- The half of a robot's left arm cover that faces its body. With an outer half it encloses a steel support and should look like a human arm, bent at the elbow.
- Datum: the support's upright axis at shoulder height, in the plane where the halves meet.
- A 20 mm square bar enters there from the body, 9° off square to that plane. It crosses the cover about 5 mm ahead of the datum.
- Support tube, 20 mm, in the same plane: down to a corner 281 mm below, bent with a 40 mm radius, then forward, rising at 25°.
- The wrist ends 220 mm ahead and 177 below. A round plug of 38.4 mm on the hand goes in.
- The body's side is 36 mm away at the shoulder.
- No tray load, only knocks and daily wiping.
- 100 a year.

A large, thin, curved cover that carries nothing suits vacuum forming. The tool is cheap at 100 a year, and painted ABS stands wiping.

- The halves part in the support's own plane. This half is then at most about 32 mm deep and has no undercut.
- The wall averages 2.5 mm. At the wrist that leaves an opening about 39 mm wide, a close fit for the 38.4 mm plug.
- A window of 34 × 26 mm with 4 mm corners is routed for the square bar. It gives 3 mm above and below. Its middle lies 7 mm ahead of the datum, because the bar crosses at a slant.
- A cuff stands 0.5 mm proud round the elbow, with edges drafted by 4° to leave the tool. The inside follows it by 0.4 mm, so the wall stays nearly even.

The model, in CadQuery:

```python
"""Left arm inner. The origin lies on the floor, 1139 mm straight below the datum: x points back, y up and z away from the body."""

import math
import cadquery as cq

FIT = 0.1  # bond line between a shell and what is glued to it
SEAM = {-1: -FIT, 1: FIT / 2}  # where two bonded halves end, on each side of their parting
ROUTED_R = 4
ARM_WALL = 2.5
ARM_RUNGS = (
    (-18, 1205, -6, 1205, 4, 2.2),
    (-34, 1201, 10, 1201, 13, 2.2),
    (-51, 1186, 29, 1186, 24, 2.3),
    (-59, 1150, 42, 1150, 31, 2.5),
    (-52, 1095, 42, 1095, 32, 2.3),
    (-40, 1035, 40, 1035, 31, 2.1),
    (-33, 982, 39, 975, 30, 2.0),
    (-33, 945, 38, 920, 29, 2.0),
    (-37, 930, 30, 876, 30, 2.0),
    (-45, 923, 6, 851, 31, 2.0),
    (-58, 923, -36, 846, 31, 2.0),
    (-103, 934, -90, 863, 29, 2.0),
    (-165, 957, -160, 901, 26, 2.0),
    (-220, 984, -220, 939, 22, 2.0),
    (-236, 992, -236, 950, 21, 2.0),
)
WRIST_X = -220
CUFF_RELIEF, CUFF_RUNGS = 0.4, (7, 10)  # inside the cuff
CUFF_STEP, CUFF_DRAFT, CUFF_EDGES = 0.5, 4, (((-33, 940), (38, 905)), ((-62, 923), (-58, 850)))
SHOULDER_Z = 1139  # the datum's height
ARM_WINDOW = (34, 26)
ARM_WINDOW_X = -7


def fair(rows):
    """The natural cubic spline through the rows, as a function of the row's number."""
    gaps = [math.dist(a[:4], b[:4]) for a, b in zip(rows, rows[1:])]
    bends = [[0.0] * len(rows[0]) for _ in rows]
    for _ in range(30):
        for k, (g, h) in enumerate(zip(gaps, gaps[1:]), 1):
            bends[k] = [(6 * ((c - b) / h - (b - a) / g) - g * p - h * q) / (2 * (g + h)) for a, b, c, p, q in zip(*rows[k - 1:k + 2], bends[k - 1], bends[k + 1])]

    def row(s):
        k = min(max(int(s), 0), len(gaps) - 1)
        t, u = s - k, k + 1 - s
        return [u * a + t * b + gaps[k] ** 2 / 6 * ((u ** 3 - u) * p + (t ** 3 - t) * q) for a, b, p, q in zip(rows[k], rows[k + 1], bends[k], bends[k + 1])]
    return row


def oval(turn, fullness):
    """A point of the unit superellipse."""
    c, s = math.cos(turn), math.sin(turn)
    r = (abs(c) ** fullness + abs(s) ** fullness) ** (-1 / fullness)
    return c * r, s * r


def lofted(spot, stations, wall, around=24):
    """The solid through the sections spot(station, turn), which run anticlockwise; wall(station) moves its face inward. It has two seams, which keep it from twisting."""
    wires = []
    for s in stations:
        turns = [math.tau * (k / around + 0.25) for k in range(around)]
        points = [spot(s, t) - (spot(s, t + 1e-4) - spot(s, t - 1e-4)).cross(spot(s + 1e-3, t) - spot(s - 1e-3, t)).normalized() * wall(s) for t in turns]
        if s in (stations[0], stations[-1]):  # the ends are flat
            across = (spot(s, 0) - spot(s, math.pi)).cross(spot(s, math.pi / 2) - spot(s, -math.pi / 2)).normalized()
            middle = sum(points, cq.Vector()) * (1 / around)
            points = [p - across * (p - middle).dot(across) for p in points]
        ring, half = points * 2, around // 2
        way = lambda k: (ring[k + 1] - ring[k - 1]) * (2 / 3) - (ring[k + 2] - ring[k - 2]) * (1 / 12)
        wires.append(cq.Wire.assembleEdges([
            cq.Edge.makeSpline(
                ring[k:k + half + 1],
                tangents=[way(k) * (1 / pace), way(k + half) * (1 / pace)],
                parameters=[pace * i for i in range(half + 1)],
                scale=False,
            )
            for k, pace in ((0, 1), (half, 2))
        ]))
    return cq.Workplane(obj=cq.Solid.makeLoft(wires))


def halved(count):
    return [k / 2 for k in range(2 * count - 1)]


arm_rung = fair(ARM_RUNGS)


def arm_spot(s, turn):
    x0, y0, x1, y1, depth, full = arm_rung(s)
    u, v = oval(turn, full)
    return cq.Vector((x0 + x1 + (x1 - x0) * u) / 2, (y0 + y1 + (y1 - y0) * u) / 2, depth * v)


def limb(wall):
    return lofted(arm_spot, halved(len(ARM_RUNGS)), lambda s: wall)


def arm_hollow():
    """The room inside the arm, which widens a little under the cuff."""
    first, last = CUFF_RUNGS
    return lofted(arm_spot, halved(len(ARM_RUNGS)), lambda s: ARM_WALL - CUFF_RELIEF * (first < s <= last))


def arm_form():
    """The arm as one solid, with the raised cuff at its elbow."""
    cuff = limb(-CUFF_STEP)
    for (a, b), way in zip(CUFF_EDGES, (1, -1)):
        along = (cq.Vector(*b, 0) - cq.Vector(*a, 0)).normalized()
        for lean in (1, -1):
            normal = cq.Vector(way * along.y, -way * along.x, lean * math.tan(math.radians(CUFF_DRAFT)))
            kept = cq.Workplane(cq.Plane((*a, 0), along, normal)).rect(1000, 1000).extrude(500)
            cuff = cuff.intersect(kept)
    return limb(0).union(cuff)


# for the arm support
window = (
    cq.Workplane("XY", origin=(ARM_WINDOW_X, SHOULDER_Z, 0))
    .box(*ARM_WINDOW, 100)
    .edges("|Z")
    .fillet(ROUTED_R)
)

result = (
    cq.Workplane("XY", origin=(WRIST_X + FIT, SHOULDER_Z, -SEAM[1]))
    .rect(400, 800, centered=(False, True))
    .extrude(-100)
    .intersect(arm_form())
    .cut(arm_hollow())
    .cut(window)
)
```
